Hold a Doppler sensor behind the stern bulkhead of an underwater vehicle, looking aft and down at 45°. The sensor weighs 170 g, is 66 mm across and 25 mm thick, and has four M4 threads, 8 mm deep, on a 34 mm square in its back. A 6 mm lead leaves the middle of the back.

Take the bulkhead's flat wet face and the hull axis as datum. The centre of the sensor's back belongs 40.5 mm aft of the face and 39.8 mm below the axis. Two blind M5 threads, 9.3 mm deep, lie 47 mm below the axis, 40 mm to each side.

Other fittings hang above a line 20 mm below the axis, close to the face. Everything must stay within 89 mm of the axis at the face, 82 mm at 40 mm aft of it and 72 mm at 60 mm, since the tail cap narrows. Screws are driven from astern, with the sensor already mounted. It lives in sea water; make 12 a year.

The load is small, so access and angle decide the shape. A single strip of 3 mm 5052-H32, laser-cut and bent once, gives both faces without welding. This alloy bends well and resists sea water; anodising protects it further.

The strip turns through 135°, with a 5 mm inside radius, so that the shelf stands at 45° to the foot. For H32 sheet of this thickness handbooks ask about 1.5 times the thickness, 4.5 mm, even at 90°; 5 mm leaves a little for the sharper turn. The outside radius is 8 mm, which sets the places of the sensor and the holes. Within it, 4 mm sheet would have an inside radius of only 4 mm where it needs 6 mm, and the outside of the bend might crack. The shelf is 56 mm wide. It has four 4.5 mm holes on the 34 mm square and a 10 mm hole that passes the lead.

The foot must be screwed down past a sensor 66 mm across. It therefore widens into ears 98 mm across, with 5.5 mm holes at 40 mm to each side. An M5 button head there starts about 35 mm from the middle, outside the sensor's 33 mm radius, so a straight driver reaches it. The ears end 37 mm below the axis, 17 mm clear of the fittings above.

CAD program (build123d, mm):

```python
"""Log bracket, drawn with its shelf flat.

The origin is the centre of the sensor's back; y runs along the shelf to the bend, and z points away from the sensor.
In place, the foot's outer face lies on the bulkhead, and y points down and forward at 45 degrees.
"""

from build123d import *

BRACKET_W, BRACKET_T, SHELF_END = 56, 3, 33  # an instrument sits on four M4, round a hole for its lead
SHELF_HOLES, SHELF_LEAD_D = [(x, y) for x in (-17, 17) for y in (-17, 17)], 10
LOG_TILT = 45  # the Doppler log looks down and astern: lying level or hovering on its tail, three beams are within 50 degrees of plumb
LOG_HEEL = 38
LOG_BEND_R = 8  # outside; the 5 left inside is over 1.5 times the thickness, so that the bend doesn't crack
LOG_FOOT_L = 24
LOG_EAR_W = 98
LOG_EAR_L = 20
LOG_EAR_X = 40
CLEAR = {3: 3.4, 4: 4.5, 5: 5.5, 6: 6.6, 8: 8.4, 16: 16.5, 24: 24.5}


def section(*corners, plane=Plane.XZ):
    """A closed outline; a corner with a third number is reached by an arc of that radius, clockwise if positive."""
    with BuildSketch(plane) as sketch:
        with BuildLine():
            for start, end in zip(corners, corners[1:] + corners[:1]):
                RadiusArc(start[:2], end[:2], end[2]) if len(end) > 2 else Line(start[:2], end)
        make_face()
    return sketch.sketch


LOG_BEND = 180 - LOG_TILT
LOG_FOOT = Pos(0, LOG_HEEL, LOG_BEND_R) * Rot(LOG_BEND, 0, 0) * Pos(0, 0, -LOG_BEND_R)  # the underside of the log bracket's foot, where its bend ends
LOG_EAR_HOLES = [(x, LOG_FOOT_L - LOG_EAR_L / 2) for x in (-LOG_EAR_X, LOG_EAR_X)]


def shelf_holes():
    """An instrument's four screws and its lead."""
    with Locations(*SHELF_HOLES):
        Hole(CLEAR[4] / 2, BRACKET_T + 1)
    Hole(SHELF_LEAD_D / 2, BRACKET_T + 1)


t = BRACKET_T
outer, toe, top, inner = [tuple((LOG_FOOT * Pos(0, y, z)).position)[1:] for y, z in ((0, 0), (LOG_FOOT_L, 0), (LOG_FOOT_L, t), (0, t))]
with BuildPart() as bracket:
    extrude(section((-SHELF_END, 0), (LOG_HEEL, 0), (*outer, -LOG_BEND_R), toe, top, inner, (LOG_HEEL, t, LOG_BEND_R - t), (-SHELF_END, t), plane=Plane.YZ), BRACKET_W / 2, both=True)
    shelf_holes()
    with Locations(LOG_FOOT):
        with Locations((0, LOG_FOOT_L)):  # ears, whose screws are reached past the log
            Box(LOG_EAR_W, LOG_EAR_L, t, align=(Align.CENTER, Align.MAX, Align.MIN))
        with Locations(*LOG_EAR_HOLES):
            Hole(CLEAR[5] / 2, t + 1)

result = bracket.part
```
